Until a rover has landed, a steel cable looped round two posts keeps its arm tied down; then it is cut and must slip off freely, in thin, dry, cold air. Design the post; 4 are needed a year. It stands on a flat round seat, 32 mm across, and is held by one M8 socket screw from above, which runs down its axis and clamps with 10 kN. The loop needs at least 45 mm of straight cylinder and pulls sideways with up to 1 kN, at worst at the very top.

A steel cable that slides on steel or titanium without grease can seize, so the post is phosphor bronze, left bare. It is turned from both ends.

The shaft is 20 mm across with a 9 mm bore for the screw. Clamped with 10 kN, its 250 mm² of metal see 40 MPa. The whole post is 60 mm high, of which 51.5 are straight.

With 1 kN at the top, the post must resist 60 N·m about its foot. A plain 20 mm end would tip over at about 95 N·m. I widen the foot to 28 mm, which raises that to 135 and still fits on the 32 mm seat. The edge of this foot starts to lift much earlier, at 10 kN × 3.8 mm = 38 N·m, so the full pull opens a fine gap on one side. But more than half of the foot stays pressed down until about 82 N·m, so at 60 the post stands. A cone leads from the foot to the shaft over 4 mm, so there is no square corner for the loop to lodge in.

CAD program (build123d, mm):

```python
"""Lock post."""

import math
from build123d import *

LEAD_IN = 0.5
CLEAR = {3: 3.4, 4: 4.5, 5: 5.5, 6: 6.6, 8: 9, 10: 11, 12: 13.5}
LOCK_D = 20
LOCK_H = 60


def chamfered(points, size=LEAD_IN, but=None):
    """A half section (r, z) with a lead-in on each square outside corner, but for one that is to be rounded."""
    corners = [Vector(p) for p in points]
    turn = math.copysign(1, sum(a.cross(b).Z for a, b in zip(corners, corners[1:] + corners[:1])))
    out = []
    for a, b, c in zip(corners[-1:] + corners, corners, corners[1:] + corners[:1]):
        if b.X > 0 and (b.X, b.Y) != but and turn * (b - a).normalized().cross((c - b).normalized()).Z > 0.95:
            cut = min(size, 0.34 * (b - a).length, 0.34 * (c - b).length)
            out += [b + (a - b).normalized() * cut, b + (c - b).normalized() * cut]
        else:
            out.append(b)
    return [(p.X, p.Y) for p in out]


def half_section(points):
    with BuildSketch(Plane.XZ, mode=Mode.PRIVATE) as section:
        with BuildLine():
            Polyline(*points, close=True)
        make_face()
    return section.sketch


def lock_post_profile():
    r = LOCK_D / 2
    return chamfered([(CLEAR[8] / 2, 0), (r + 4, 0), (r + 4, 4), (r, 8), (r, LOCK_H), (CLEAR[8] / 2, LOCK_H)])


profile = lock_post_profile()

with BuildPart() as piece:
    revolve(half_section(profile), Axis.Z)

result = piece.part
```
